A warning lamp throws a spot of light on the floor ahead of a driverless truck. It needs a holder that lets a fitter aim it once and then keeps the angle. Datum: the middle of the lead hole, on the outer face of the wall that it hangs on, y pointing away from the truck, z up.

- Wall: upright steel, M3 threads at x = ±11, an 11 mm lead hole on the datum. It is free from z = −30 to +22.
- Lamp: 0.26 kg. Its neck is 44 mm wide and has M5 threads in both sides, at y = 42 and y = 30, both at z = 0. The neck ends at y = 24.
- The lamp turns about the threads at y = 42, its neck dropping, by 0 to 55°. Its wider head begins 16 mm beyond that axis.
- Vibration from hard wheels.
- Yearly need: 200.

The lamp needs a pivot and a clamp on each side, so the holder is a U of 2 mm sheet, 48 mm outside and 44 inside, that grips the neck between its legs.

Each leg has a 5.5 mm hole at the pivot. Round it, at 12 mm radius, runs a slot of the same width over 55°. The second screw slides in the slot, stops at its ends and clamps the angle, so four screws hold the lamp. The legs reach 17 mm below the axis and 11 above, because the slot runs downward; 4 mm of metal stays under its end.

The legs end 11 mm beyond the pivot and are rounded by 10, so the lamp's head swings past with over 4 mm to spare. The web has two 3.4 mm holes and an 11 mm one for the lead, with 22 mm of room behind the neck.

Two bends and one laser-cut blank make it, in DC01, powder-coated.

CAD program (FreeCAD, mm):

```python
"""Spot bracket. Its origin is the brief's datum, but y points into the wall here, so the lamp's axis is at y = -42."""

import FreeCAD as App
import Part
from FreeCAD import Vector
import math


def polar(radius, angle, about=(0, 0)):
    return about[0] + radius * math.cos(math.radians(angle)), about[1] + radius * math.sin(math.radians(angle))


SIDES = (-1, 1)
CLEAR = {3: 3.4, 4: 4.5, 5: 5.5, 6: 6.6, 8: 9, 10: 11}  # clearance holes
WAY = 11
COVER_T = 2
SPOT_PIVOT = 42
SPOT_SCREW = 11
SPOT_CLAMP = 12
SPOT_TILT = 55
SPOT_BOLTS = [(-SPOT_PIVOT, 0), (SPOT_CLAMP - SPOT_PIVOT, 0)]
X, Y = Vector(1, 0, 0), Vector(0, 1, 0)


def round_bends(box, y, radius):
    """Round the two upright edges of a box at that y."""
    edges = [e for e in box.Edges if abs(e.CenterOfMass.y - y) < 1e-6 and abs(e.CenterOfMass.x) > 1]
    return box.makeFillet(radius, edges)


def arc_slot(radius, start, end, width, about, x, depth):
    """A slot along an arc in (y, z), from x toward +x; the angles run from start down to end."""
    def at(r, angle, centre=about):
        return Vector(x, *polar(r, angle, centre))

    r, middle = width / 2, (start + end) / 2
    outer, inner = radius + r, radius - r
    edges = [
        Part.Arc(at(outer, start), at(outer, middle), at(outer, end)).toShape(),
        Part.Arc(at(outer, end), at(r, end - 90, polar(radius, end, about)), at(inner, end)).toShape(),
        Part.Arc(at(inner, end), at(inner, middle), at(inner, start)).toShape(),
        Part.Arc(at(inner, start), at(r, start + 90, polar(radius, start, about)), at(outer, start)).toShape(),
    ]
    return Part.Face(Part.Wire(edges)).extrude(X * depth)


half, reach, top, low = 24, SPOT_PIVOT + 11, 11, -17

# Bent sheet: inside radius COVER_T, with rounded ends on the legs
bracket = Part.makeBox(2 * half, reach, top - low, Vector(-half, -reach, low))
bracket = round_bends(bracket, 0, 2 * COVER_T)
ends = [e for e in bracket.Edges if abs(e.CenterOfMass.y + reach) < 1e-6 and abs(e.CenterOfMass.x) < 1e-6]
bracket = bracket.makeFillet(10, ends)
inside = Part.makeBox(2 * (half - COVER_T), reach, top - low + 2, Vector(COVER_T - half, -reach - COVER_T, low - 1))
bracket = bracket.cut(round_bends(inside, -COVER_T, COVER_T))

# Pivot and clamp slot, through both legs
pivot_y, pivot_z = SPOT_BOLTS[0]
cuts = [
    Part.makeCylinder(CLEAR[5] / 2, 2 * half + 2, Vector(-half - 1, pivot_y, pivot_z), X),
    arc_slot(SPOT_CLAMP, 0, -SPOT_TILT, CLEAR[5], SPOT_BOLTS[0], -half - 1, 2 * half + 2),
]

# Screws and cable way, through the back
for s in SIDES:
    cuts.append(Part.makeCylinder(CLEAR[3] / 2, COVER_T + 2, Vector(s * SPOT_SCREW, -COVER_T - 1, 0), Y))
cuts.append(Part.makeCylinder(WAY / 2, COVER_T + 2, Vector(0, -COVER_T - 1, 0), Y))

result = bracket.cut(cuts)
Part.show(result)
```
